This plate hangs the whole drive unit in a welded truck frame and comes out downward with it. 300 a year. x from the fork heel, z from the floor.

- Steering axis x 378, y 0. Slewing ring 240 across, top at z 337, eight M8 on a 217 circle; a 166 mm neck turns inside.
- Steering motor's housing: 150 mm from the axis at 126°, pilot 50, four M6 on 70. Encoder mirrored: pilot 36, three M4 on 48. Both mesh with a ring gear that turns with the wheel.
- Stop pins, 12 mm: radius 109, ±99°. Switches: radius 124, at 0 and ±90°, two M4 each, 18 apart.
- Frame rails above: underside z 350, y ±138 to 197, M10 at x 253 and 390, y ±159; 76 mm of rail is left beside the axis.
- Front wall x 238: M8 at y ±60, z 342.5. Side webs y ±175; pin keepers at x 345 reach in to y ±163.
- Rear guard inside x 507: M5 at y ±70, z 342.5. Its slanted sides are inside x + |y| = 611.8.
- Charging leads come up through the plate at x 440, y -140, in a 26 mm hole.

Wheel load: 10 kN upward.

Gear mesh depends on three centres: ring, motor and encoder. I put all three in one separate plate, so they're cut in one set-up and the welded frame needs no precise boring.

The plate is 15 mm S355, plasma cut, then drilled, tapped, milled and bored, and zinc plated. A 2 mm deep seat of 240.04 mm centres the ring from below, and a 190 mm hole passes the neck.

The wheel pushes the plate up against the rails, so the M10 screws don't carry the wheel load. Half of it, 5 kN, acts 29.5 mm inside the rail's edge. Counting only the 76 mm of rail beside the axis, the stress is 147,500 / (76 × 15² / 6) = 52 MPa.

The sides stop at y ±170, 5 mm inside the webs. Notches 10 mm deep at x 345 pass the pin keepers on the way down. The thickness also leaves room for M8 and M5 threads in the front and rear edges.

CAD program (CadQuery, mm):

```python
"""Drive plate."""

import math
import cadquery as cq

SIDES = (1, -1)  # left, right
PLATE = 10
SHEET = 3
THICK = 15  # of this plate
CLEAR = {3: 3.4, 4: 4.5, 5: 5.5, 6: 6.6, 8: 9, 10: 11, 12: 13}  # screw holes, ISO 273
PRESS = 0.03
LEAD_IN = 0.5
STROKE = 120
CRANK_AT = (82, 126)
LINK_SPAN = (263, STROKE / 2)


def plus(a, b):
    return tuple(p + q for p, q in zip(a, b))


def tight(d):
    """The undersize reamer for a dowel pin that is to stay in."""
    return round(d - PRESS, 2)


def polar(r, angle):
    return r * math.cos(math.radians(angle)), r * math.sin(math.radians(angle))


CRANK_FOOT = plus(CRANK_AT, LINK_SPAN)
FRAME_X = 228
DECK_TOP = 350
FRAME_IN, DECK_LOW = FRAME_X + PLATE, DECK_TOP - THICK
BACK_X, FACET = 510, 616  # the rear guard's outer faces: x at the back, and x + y along the slanted sides
DRIVE_HALF, KEEPER_NOTCH = 170, (66, 10)  # the drive unit comes out downward on its plate, past the keepers
RAIL_SCREWS = [(253, 159), (390, 159)]
FRONT_SCREWS = [(s * 60, DECK_LOW + THICK / 2) for s in SIDES]
RISER_D = 26
CHARGE_WAY = (440, -140)
GUARD_SCREW_Y = 70
STEER_X = 378
SLEW_OD = 240
SLEW_OUT_PCD = 217
SLEW_N = 8
SEAT_DEEP = 2
DECK_HOLE = 190
SLEW_SEAT = SLEW_OD + 0.04
MODULE = 3
RING_TEETH = 80
PINION_TEETH = 20
PINION_ANGLE = 126
PINION_AT = plus((STEER_X, 0), polar(MODULE * (RING_TEETH + PINION_TEETH) / 2, PINION_ANGLE))
SERVO_PILOT = 50
SERVO_PCD = 70
ENCODER_PILOT = 36
ENCODER_PCD = 48
STOP_PIN = 12
STOP_R = 109
STOP_ANGLE = 99
SWITCH_R = 124
SWITCH_PITCH = 18
SWITCH_ANGLES = (0, 90, -90)


def ring_of(d, count, start=0, about=(0, 0)):
    return [plus(about, polar(d / 2, start + k * 360 / count)) for k in range(count)]


ENCODER_AT = (PINION_AT[0], -PINION_AT[1])
SLEW_OUTER = ring_of(SLEW_OUT_PCD, SLEW_N, 180 / SLEW_N, (STEER_X, 0))
SERVO_HOLES = ring_of(SERVO_PCD, 4, PINION_ANGLE + 45, PINION_AT)
ENCODER_HOLES = ring_of(ENCODER_PCD, 3, -PINION_ANGLE, ENCODER_AT)
STOPS = [plus((STEER_X, 0), polar(STOP_R, s * STOP_ANGLE)) for s in SIDES]
SWITCH_HOLES = [plus(plus((STEER_X, 0), polar(SWITCH_R, a)), polar(s * SWITCH_PITCH / 2, a + 90)) for a in SWITCH_ANGLES for s in SIDES]


def both(half):
    """Points on the left side, then their mirror images in reverse."""
    return [*half, *[(x, -y) for x, y in half[::-1]]]


def across(*diameters):
    """A filter for round edges of these diameters."""
    return lambda edge: edge.geomType() == "CIRCLE" and round(2 * edge.radius(), 2) in diameters


def deck_back(inset):
    """The slanted and rear edges that follow the rear guard, inset from its outer faces."""
    facet = FACET - inset * math.sqrt(2) - 1.5
    return lambda y: (facet - y, y), (BACK_X - inset, facet - BACK_X + inset)


on_facet, back = deck_back(SHEET)

notches = (
    cq.Workplane("XY", origin=(0, 0, DECK_LOW))
    .pushPoints(both([(CRANK_FOOT[0], DRIVE_HALF)]))
    .rect(KEEPER_NOTCH[0], 2 * KEEPER_NOTCH[1])
    .extrude(THICK)
    .edges("|Z")
    .fillet(4)
)
seat = cq.Workplane("XY", origin=(STEER_X, 0, DECK_LOW)).circle(SLEW_SEAT / 2).extrude(SEAT_DEEP)
guard_screws = (
    cq.Workplane("YZ", origin=(back[0], 0, DECK_LOW + THICK / 2))
    .pushPoints([(s * GUARD_SCREW_Y, 0) for s in SIDES])
    .circle(5 / 2)
    .extrude(-14)
)
front_screws = (
    cq.Workplane("YZ", origin=(FRAME_IN, 0, 0))
    .pushPoints(FRONT_SCREWS)
    .circle(8 / 2)
    .extrude(15)
)

plate = (
    cq.Workplane("XY", origin=(0, 0, DECK_TOP))
    .polyline(both([(FRAME_IN, DRIVE_HALF), on_facet(DRIVE_HALF), back]))
    .close()
    .extrude(-THICK)
    .cut(notches)
    .pushPoints(both(RAIL_SCREWS)).hole(CLEAR[10])
    .pushPoints([(STEER_X, 0)]).hole(DECK_HOLE)
    .pushPoints(SLEW_OUTER).hole(8)
    .pushPoints([PINION_AT]).hole(SERVO_PILOT)
    .pushPoints(SERVO_HOLES).hole(CLEAR[6])
    .pushPoints([ENCODER_AT]).hole(ENCODER_PILOT)
    .pushPoints(ENCODER_HOLES).hole(CLEAR[4])
    .pushPoints(STOPS).hole(tight(STOP_PIN))
    .pushPoints(SWITCH_HOLES).hole(4)
    .pushPoints([CHARGE_WAY]).hole(RISER_D)
    .cut(seat)
)
plate = plate.faces("<Z").edges().filter(across(SLEW_SEAT)).chamfer(LEAD_IN)
plate = plate.faces(">Z").edges().filter(across(SERVO_PILOT, ENCODER_PILOT)).chamfer(LEAD_IN)

result = plate.cut(guard_screws).cut(front_screws)
```
